A robot's steel deck has an access opening that needs a lid. The opening is 256 mm wide and 261 mm deep with 20 mm corner radii. The deck is flat around it and leans 10° toward the front.

Two M6 threads are ready in the deck, on the opening's middle line, 18 mm outside its left and right edges, so 292 mm apart. Chips and coolant fall here. Somebody will put a 23 kg workpiece on the lid sooner or later. The arm sweeps over it, so keep everything within 10 mm of the deck. It is opened a few times a year. We need 150 a year.

A flat plate is enough: 2 mm DC01, laser-cut and powder-coated, with no bends. It measures 320 × 325 mm, so it laps the deck by 32 mm all round. That covers the screws and leaves 14 mm from their centres to the lid's edge.

A 23 kg part is 226 N. In the middle of a simply supported 256 mm square of 2 mm steel it gives a sag of about 1 mm, which a lid can bear.

Two 6.6 mm holes take button-head screws, whose low heads stay well inside the 10 mm. The corners are rounded to 12 mm for hands and wiping cloths. There is no seal, so coolant can creep under the edge; the lap only keeps chips out.

CAD program (FreeCAD, mm):

```python
"""Hatch. The origin is the middle of the deck's front edge, on its top face, with y to the rear along the slope; the opening's middle is at x = -295, y = 372.5."""

import FreeCAD as App
import Part
from FreeCAD import Vector

CLEARANCE = {3: 3.4, 4: 4.5, 5: 5.5, 6: 6.6, 8: 9, 10: 11, 12: 13.5, 16: 18}
SKIN_T = 2
HATCH_X, HATCH_Y = (-455, -135), (210, 535)
HATCH_BOLTS = [Vector(x, sum(HATCH_Y) / 2, 0) for x in (HATCH_X[0] + 14, HATCH_X[1] - 14)]


def holes(points, d, depth):
    return [Part.makeCylinder(d / 2, depth, p) for p in points]


part = Part.makeBox(HATCH_X[1] - HATCH_X[0], HATCH_Y[1] - HATCH_Y[0], SKIN_T, Vector(HATCH_X[0], HATCH_Y[0], 0))
part = part.makeFillet(12, [e for e in part.Edges if e.BoundBox.ZLength > SKIN_T / 2])
part = part.cut(holes(HATCH_BOLTS, CLEARANCE[6], SKIN_T))

result = part
Part.show(result)
```
